A double-acting cylinder in a small gripper needs a piston for 7 bar, giving 266 N one way and 246 N the other over a 3 mm stroke. With the rod bush's front face, where the piston lands, as datum, the 6 mm rod ends in a shoulder 1.3 mm ahead and an M4 thread reaching to 7 mm; the 22 mm hard-anodised bore is plain to 9.7 mm and then widens, and an air hole in its wall, starting at 10.75 mm, must stay open at full stroke. A fixed 13 mm boss with a 10 mm bore comes down to 7.4 mm from the front, a stop on the axis meets the rod's end and not the piston, one-sided jaw loads press the piston sideways with 180 N, and fitters must be able to unscrew it from the front; 500 a year.

Length is the tight quantity here. After 3 mm of travel, the guide ring must still lie in the plain bore and the crown must stop short of the air hole. A 7.5 mm piston does both: the ring's groove ends at 9.7 mm and the crown at 10.5 mm.

The body is 21.8 mm across, so its lands never touch the wall. A bought PTFE ring in a 2.5 mm groove takes the 180 N at 180 / (22 × 2.4) = 3.4 MPa. Behind it, a 2 mm O-ring is squeezed 15 per cent.

A 15 mm pocket in the crown clears the fixed boss. In its middle stands a hexagonal hub, 7 mm across flats, which takes a socket and gives the M4 thread its length. At full stroke it stands 2.4 mm inside the boss's 10 mm bore, which clears its 8.1 mm corners. The hub ends 0.2 mm below the rod's end, so the stop meets steel. A 6 mm counterbore centres the piston on the rod.

It is turned from 6061-T6, the hexagon milled, and thinly anodised.

The part in build123d (millimetres):

```python
"""Piston. Screwed onto the rod's shoulder; only its seal and guide ring touch the bore. Origin: the rod side"""

from build123d import *

EDGE = 0.2  # broken edge
LEAD = 0.3  # lead-in of seats and holes
BORE_D = 22
ROD_D = 6
LAND = 0.8  # beside a groove
PISTON_L, PISTON_PLAY, PISTON_PILOT_L = 7.5, 0.2, 1.3
PISTON_GROOVE_D = 18.6
PISTON_GROOVE_W = 2.6
GUIDE_GROOVE_D = 18.9
GUIDE_GROOVE_W = 2.5
GUIDE_FROM = PISTON_L - LAND - GUIDE_GROOVE_W
CROWN_POCKET_D, CROWN_FLOOR, HUB_AF, HUB_L = 15, 4, 7, 6.8
ROD_THREAD_D = 4

r, pilot, thread, pocket = (BORE_D - PISTON_PLAY) / 2, ROD_D / 2, ROD_THREAD_D / 2, CROWN_POCKET_D / 2
with BuildPart() as piston:
    with BuildSketch(Plane.XZ):
        Polygon((pilot + EDGE, 0), (r - LEAD, 0), (r, LEAD), (r, PISTON_L - LEAD), (r - LEAD, PISTON_L),
                (pocket, PISTON_L), (pocket, CROWN_FLOOR), (0, CROWN_FLOOR), (0, PISTON_PILOT_L),
                (pilot, PISTON_PILOT_L), (pilot, EDGE), align=None)
        with Locations((PISTON_GROOVE_D / 2, LAND)):
            Rectangle(r, PISTON_GROOVE_W, align=Align.MIN, mode=Mode.SUBTRACT)
        with Locations((GUIDE_GROOVE_D / 2, GUIDE_FROM)):
            Rectangle(r, GUIDE_GROOVE_W, align=Align.MIN, mode=Mode.SUBTRACT)
    revolve(axis=Axis.Z)
    # The hub takes a socket; the pocket round it clears the fixed boss
    with BuildSketch(Plane.XY.offset(CROWN_FLOOR)):
        RegularPolygon(HUB_AF / 2, 6, major_radius=False)
    extrude(amount=HUB_L - CROWN_FLOOR)
    Hole(thread)

result = piston.part
```
